A crane lifts an underwater vehicle by a bail on its back, and the bail's feet stand on a skin only 3 mm thick. Something under the skin has to spread the pull.
- Skin: inside radius 97 mm, running fore and aft.
- The bail's two feet stand 82 mm apart along the crown, tapped M5 from below, 9.5 mm deep; the skin has 5.5 mm holes there.
- Pull: 1,190 N upward in a snatch, shared by both feet.
- A pressure housing of 90 mm radius lies underneath and must not be touched, by screws either.
- From the middle between the feet there are 58 mm of room forward and 67 mm aft, and 30 mm to each side.
- Wet with sea water; 20 a year.

Only 7 mm lie between skin and housing, so the part is a flat bar with its screws sunk into it. Milled from 6061 bar, it is 5 mm thick at the middle and leaves 2 mm to the housing.

Its back is crowned to the skin's 97 mm radius. A flat back would touch only along its two long edges and dent the sheet there. At 20 x 104 mm the pull averages 1,190 / 2,080 = 0.6 MPa on the skin, and one bar under both feet also helps to keep them apart.

Two countersunk M5 holes stand 82 mm apart. A 16 mm screw passes 5 mm of bar and 3 mm of skin, and has 8 mm of thread in the foot. Each carries 595 N, or 42 MPa. Clear anodising is enough for a piece out of sight.

The part in OpenSCAD (millimetres):

```openscad
// Bail doubler.

$fn = 96;

HULL_R = 100;  // the skin's outside radius
SKIN = 3;
SKIN_R = HULL_R - SKIN;
BAIL_HALF = 41;
DOUBLER_W = 20;
DOUBLER_L = 104;
DOUBLER_T = 5;
SCREW_D = 5;
CLEAR = 5.5;
SINK_R = 1.12 * SCREW_D;  // ISO 10642
eps = 0.01;

// A hole for a countersunk screw, its head at z = 0 and its shank going up.
module sunk_hole(depth) {
    translate([0, 0, -eps])
        cylinder(h = depth + eps, d = CLEAR);
    translate([0, 0, -eps])
        cylinder(h = SINK_R + eps, r1 = SINK_R + eps, r2 = 0);
}

module bar() {
    rotate([90, 0, 0])
        linear_extrude(DOUBLER_L, center = true)
            intersection() {
                translate([-DOUBLER_W / 2, -DOUBLER_T])
                    square([DOUBLER_W, DOUBLER_T + 1]);
                translate([0, -SKIN_R])
                    circle(SKIN_R, $fn = 720);
            }
}

difference() {
    bar();
    for (y = [-BAIL_HALF, BAIL_HALF])
        translate([0, y, -DOUBLER_T])
            sunk_hole(DOUBLER_T + 0.5);
}
```
